In a two-axis camera head, printed nylon housings sit on the ends of hollow aluminium shafts. Nylon alone would creep and work loose, and any play shows in the picture. Design the metal piece that goes between the two.

The shaft's end is 14.97 mm in diameter with an 8.5 mm bore, which must stay free for camera leads. It may be cross-drilled and tapped. The housing offers a space 26 mm across and 9.4 mm deep, measured from the shaft's end face, and can be shaped to suit. Just beyond that depth are parts that the housing turns against, and the piece must not touch them.

The joint passes 0.28 N m in both directions. The worst case is a landing, when the head hanging on the vertical shaft pulls with up to 670 N along it and tries to draw the housing off the shaft's end. The housing must come off for service and go back at the same angle. Three per head, 180 a year.

Play is the enemy, so the piece is turned from aluminium with its 15 mm bore and its 21 mm outside cut in one set-up. The two are then concentric, and the shaft fits within a few hundredths.

The hub is bonded into the housing for good. At the shaft's end it has a flange, 24 mm across and 1 thick, which catches the housing when the head pulls away. The overlap on the nylon is about 96 mm², so 670 N makes 7 MPa, and the bond isn't needed to hold it.

The shaft is held by one countersunk M3 cross screw, 5.1 mm from the flange's face. A plain screw would have play in its hole; the cone centres itself, so the housing returns to the same angle each time. The wall is 3 mm. The countersink takes 2 mm of it, with the head 0.2 mm below the surface, and leaves 1 mm of straight hole. At 9 mm long the hub stays inside the space with only 0.4 mm to spare, so it must not be made longer or bonded in out of place.

The part in FreeCAD (millimetres):

```python
"""Shaft hub. Bonded in the link and in each camera shell, the two cameras together in a boresight jig. Its countersunk screw centres in it and clocks the shaft without play."""

import FreeCAD as App
import Part
from FreeCAD import Vector

HUB_BORE, HUB_D, HUB_L, HUB_FLANGE, HUB_SCREW, HUB_SINK = 15, 21, 9, (24, 1), 5.1, 0.2  # the screw's place from the flange's face, and how deep its head lies


def turned(points):
    """A body of revolution about z through points (diameter, z)."""
    profile = [Vector(d / 2, 0, z) for d, z in points]
    face = Part.Face(Part.makePolygon(profile + profile[:1]))
    return face.revolve(Vector(0, 0, 0), Vector(0, 0, 1), 360)


HUB_COUNTERSINK = 6.72 + 2 * HUB_SINK  # ISO 10642 M3
CROSS = App.Placement(Vector(0, HUB_D / 2 - HUB_SINK, HUB_SCREW), App.Rotation(Vector(1, 0, 0), -90))


def hub_outside():
    flange, thick = HUB_FLANGE
    return [(HUB_D - 0.6, HUB_L), (HUB_D, HUB_L - 0.3), (HUB_D, thick), (flange, thick), (flange, 0)]


hub = turned([*hub_outside(), (HUB_BORE, 0), (HUB_BORE, HUB_L - 0.4), (HUB_BORE + 0.8, HUB_L)])
screw = turned([(0, -5), (3.2, -5), (3.2, -1.76), (HUB_COUNTERSINK + 2, HUB_SINK + 1), (0, HUB_SINK + 1)])
screw.Placement = CROSS

result = hub.cut(screw)
Part.show(result)
```
